The lower half of a cart's hood: a white surround that hides the deck's edge and carries no load but knocks and the rear of the closed lid. Datum: the middle of its nose, 381 mm above the floor; its top plane rises 3 degrees to the rear.

- Four brackets under the top plane take M6 screws, 420 mm back at 323 mm each side, and 860 mm back at 228 mm.
- A hinged lid closes 2.5 mm above the top plane.
- Deck equipment reaches 260 mm to each side and is lifted out upward. A safety relay, 172 mm to the left, reaches 872 mm back.
- A mast 240 mm wide stands in the band's rear end, from 630 to 890 mm back; the band comes on from the front, 340 mm above its place, and is lowered along the mast.
- The deck's top is 272 mm above the floor.
- Wheels of 300 mm turn 682 mm behind the nose, axle 150 mm above the floor.
- A steering arm sweeps under the front right corner, where the rim must be 300 mm above the floor.
- Stay within 375 mm of the middle.
- 400 a year; tooling up to 10,000 euro.

A shell over 900 mm long would need an injection mould far above 10,000 euro. One vacuum-forming tool is affordable, so the band is formed from white ABS with a 3 mm wall.

Forming wants one open shape without undercuts. The band is drawn as a shallow tray: a flat top, a rounded edge of 10 mm, and walls that flare out all round by at least 10 mm over 205 mm, or 2.8 degrees, to leave the tool. It stays within 366 mm of the middle. The nose and the rear walls need this flare as much as the long sides: with only 2 mm at the middle of the nose and 4 to 6 mm at the rear, or 0.6 to 1.7 degrees, the shrinking ABS would grip the tool there.

Routing does the rest. From above, the middle is cut out, leaving a ledge about 40 mm wide at the nose, with its rounded edge. The ledge stiffens the rim and takes the four screws through 6.6 mm holes. The opening reaches about 315 mm to each side, so the equipment lifts out, but for the safety relay: its last 30 mm lie under the rear ledge, so it is raised a little and drawn forward first. The band is cut off 912 mm back, and the opening runs out there 256 mm wide, 8 mm clear of the mast on each side.

From below, the rim is trimmed level at 270 mm, just under the deck's top, as far as the wheels; behind them it hangs lower. Arches of 164 mm radius leave 14 mm round the wheels. At the front right the rim steps up to 303 mm for the arm.

The model, in CadQuery:

```python
"""Hood band, drawn with its top plane level on z = 0 and the datum as origin: x runs back along that plane, y to the right.

On the cart it is tipped, to rise 3 degrees to the rear. SEAM is that place on the cart, whose own origin lies on the floor under the rear axle;
HOOD_NOSE, HOOD_RIM, AXLE_Z and RELIEF are measured from there. The seam is the top plane, where the lid meets the band.
"""

import math
import cadquery as cq

WHEEL_D = 300
AXLE_Z = WHEEL_D / 2
HOOD_WALL = 3
HOOD_NOSE = -682
HOOD_RIM = 270
SEAM_Z = 381
SEAM_TILT = 3
BAND_DEPTH, BAND_LEDGE, BAND_EDGE, BAND_END, ARCH_R = 205, 36, 10, 912, 164
BAND_PLAN = [  # half the band's inside, from the nose back, along the seam: x and y at the seam, then BAND_DEPTH below it, where it is at least 10 wider all round to leave the tool
    (-2, 0, -12, 0), (0, 40, -10, 44), (12, 92, -2, 100), (42, 184, 16, 210), (78, 252, 34, 292), (128, 295, 86, 333),
    (212, 324, 192, 347), (352, 345, 345, 359), (530, 353, 530, 363), (720, 353, 720, 363), (800, 346, 800, 361), (852, 318, 856, 336),
    (882, 268, 890, 280), (890, 205, 900, 210), (891, 168, 901, 178), (897, 143, 905, 153), (920, 142, 924, 152), (950, 135, 960, 145), (960, 70, 970, 72), (960, 0, 970, 0),
]
ARM_RELIEF = (-415, 10, 303, 12)  # the rim steps up over the steering arm: from and to along the slanting plane RELIEF, height above the floor, radius
BAND_BRACKETS = [(420, 323), (860, 228)]
SEAM = cq.Location(cq.Vector(HOOD_NOSE, 0, SEAM_Z), cq.Vector(0, 1, 0), -SEAM_TILT)
RELIEF = cq.Plane(origin=(-180, 180, 0), xDir=(1, 1, 0), normal=(1, -1, 0))
Z = cq.Vector(0, 0, 1)
SIDES = (-1, 1)


def both_sides(half):
    """An outline that is symmetric about the x axis, from its half."""
    return [(p[0], -p[1], *p[2:]) for p in half] + half[::-1]


def outline(corners):
    """A sketch through corners (x, y) or (x, y, radius)."""
    sketch = cq.Sketch().polygon([p[:2] for p in corners + corners[:1]])
    for p in corners:
        if p[2:] and p[2]:
            corner = cq.selectors.NearestToPointSelector((p[0], p[1], 0))
            sketch = sketch.vertices(corner).fillet(p[2]).reset()
    return sketch


def closed(*faces):
    return cq.Solid.makeSolid(cq.Shell.makeShell(faces)).fix()


def loft_side(wires, ruled=False):
    """The wall of a loft, without its flat ends."""
    loft = cq.Solid.makeLoft(wires, ruled)
    return [face for face in loft.Faces() if face.geomType() != "PLANE"]


def band_outline(depth, grow):
    """The band's plan, so far below the seam, and grown square to its sloping wall."""
    ends = [[cq.Vector(p[k], p[k + 1], z) for p in BAND_PLAN] for k, z in ((0, 0), (2, -BAND_DEPTH))]
    loops = [half + [cq.Vector(p.x, -p.y, p.z) for p in half[-2:0:-1]] for half in ends]
    for _ in range(2):
        loops = [[q for a, b, c in zip(loop[-1:] + loop, loop, loop[1:] + loop[:1]) for q in ((a + b * 6 + c) / 8, (b + c) / 2)] for loop in loops]
    level = [top + (foot - top) * (depth / BAND_DEPTH) for top, foot in zip(*loops)]
    points = []
    for before, here, after, top, foot in zip(level[-1:] + level, level, level[1:] + level[:1], *loops):
        out = Z.cross(after - before).normalized()
        points.append(here + out * (grow * math.hypot(1, out.dot(foot - top) / BAND_DEPTH)))
    first = len(points) // 2  # the seam lies in the scrap behind
    spline = cq.Edge.makeSpline(points[first:] + points[:first], periodic=True, parameters=list(range(len(points) + 1)))
    return cq.Wire.assembleEdges([spline])


def band_skin(grow):
    """The band's wall, rounded edge and flat top, so far outside the forming tool, and its rim."""
    r = BAND_EDGE - HOOD_WALL + grow
    fuller = [(k * math.pi / 6, r + grow / 8 * (0 < k < 3)) for k in range(4)]
    edge = [band_outline(BAND_EDGE - full * math.sin(a), grow - r + full * math.cos(a)) for a, full in fuller]
    rim = band_outline(BAND_DEPTH, grow)
    top = cq.Face.makeFromWires(edge[-1], [])
    return [*loft_side([rim, edge[0]], ruled=True), *loft_side(edge), top], rim


def band_opening():
    """What is routed out of the band's top, inside its ledge."""
    return both_sides([(BAND_LEDGE, 70, 60), (100, 215, 90), (215, 290, 200), (520, 316, 300), (830, 310, 50), (846, 128, 10), (BAND_END + 30, 128)])


def arm_relief():
    start, end, z, r = ARM_RELIEF
    return [(end + 80, z - 160), (end, z, r), (start, z, r), (start - 80, z - 160)]


def band_foot():
    """What is cut from the band's foot, seen from the side: the rim is level as far as the wheel arches; the tails behind them hang lower."""
    return (
        cq.Workplane("XZ")
        .moveTo(HOOD_NOSE - 50, 0)
        .rect(50 - HOOD_NOSE, HOOD_RIM, centered=False)
        .extrude(400, both=True)
        .moveTo(0, AXLE_Z)
        .circle(ARCH_R)
        .extrude(400, both=True)
    )


(inside, inner_rim), (outside, outer_rim) = band_skin(0), band_skin(HOOD_WALL)
rim_face = cq.Face.makeFromWires(outer_rim, [inner_rim])

scrap = cq.Workplane("YZ", origin=(BAND_END, 0, 0)).rect(1000, 1000).extrude(100)
relief = cq.Workplane(RELIEF).placeSketch(outline(arm_relief())).extrude(-400)
opening = cq.Workplane("XY", origin=(0, 0, -HOOD_WALL - 1)).placeSketch(outline(band_opening())).extrude(10)
bracket_holes = (
    cq.Workplane("XY")
    .pushPoints([(x, s * y) for x, y in BAND_BRACKETS for s in SIDES])
    .circle(6.6 / 2)
    .extrude(HOOD_WALL + 1, both=True)
)

band = (
    cq.Workplane(obj=closed(*outside, *inside, rim_face))
    .cut(scrap)
    .cut(band_foot().val().moved(SEAM.inverse))
    .cut(relief.val().moved(SEAM.inverse))
    .cut(opening)
    .cut(bracket_holes)
)

result = band
```
